- Seals the lid of an electronics box in a spray drone that is hosed down every evening.
- Box rim: a rectangle of 268 × 72 mm outside with 3.5 mm corners. The wall is 2 mm thick.
- The lid is a flat aluminium plate, held 2 mm above the rim by the frame, not by the box.
- Lid and box may be up to 1 mm out of line.
- A hatch of 156 × 55 mm in the lid lies inside the rim and must stay free.
- The lid comes off for repairs and goes back on the same seal.
- Up to 40 °C, with dilute farm chemicals.
- 1,000 a year.

The gap is fixed at 2 mm, so the seal has to be soft enough not to bow a 2 mm plastic wall. I use closed-cell foam, 3 mm thick. The gap squeezes it by a third, and closed cells don't soak up water.

The ring is 4 mm wide and reaches 1 mm past the wall on both sides. It is glued to the lid, so it keeps its place when the lid comes off and goes back. With the lid 1 mm out of line, the rim still bears on foam over its full width. Outside it measures 270 × 74 mm, inside 262 × 66 mm, so the hatch stays free.

I cut it in one piece with a steel-rule die. Four strips would waste less foam, but each corner joint would be a place to leak.

The model, in OpenSCAD:

```openscad
// Head gasket, lying on z = 0. The origin is the aircraft's middle, so the ring's centre is at y = -262.

$fn = 96;

GASKET_T = 3;
BOX_WALL = 2;
BOX_R = 3.5;
HEAD_BOX_X = 134;
HEAD_BOX_Y = [-298, -226];

eps = 0.01;

module box_plan(inset) {
    offset(r = BOX_R - inset)
        offset(delta = -BOX_R)
            translate([-HEAD_BOX_X, HEAD_BOX_Y[0]])
                square([2 * HEAD_BOX_X, HEAD_BOX_Y[1] - HEAD_BOX_Y[0]]);
}

difference() {
    linear_extrude(GASKET_T)
        box_plan(-1);
    translate([0, 0, -eps])
        linear_extrude(GASKET_T + 2 * eps)
            box_plan(BOX_WALL + 1);
}
```
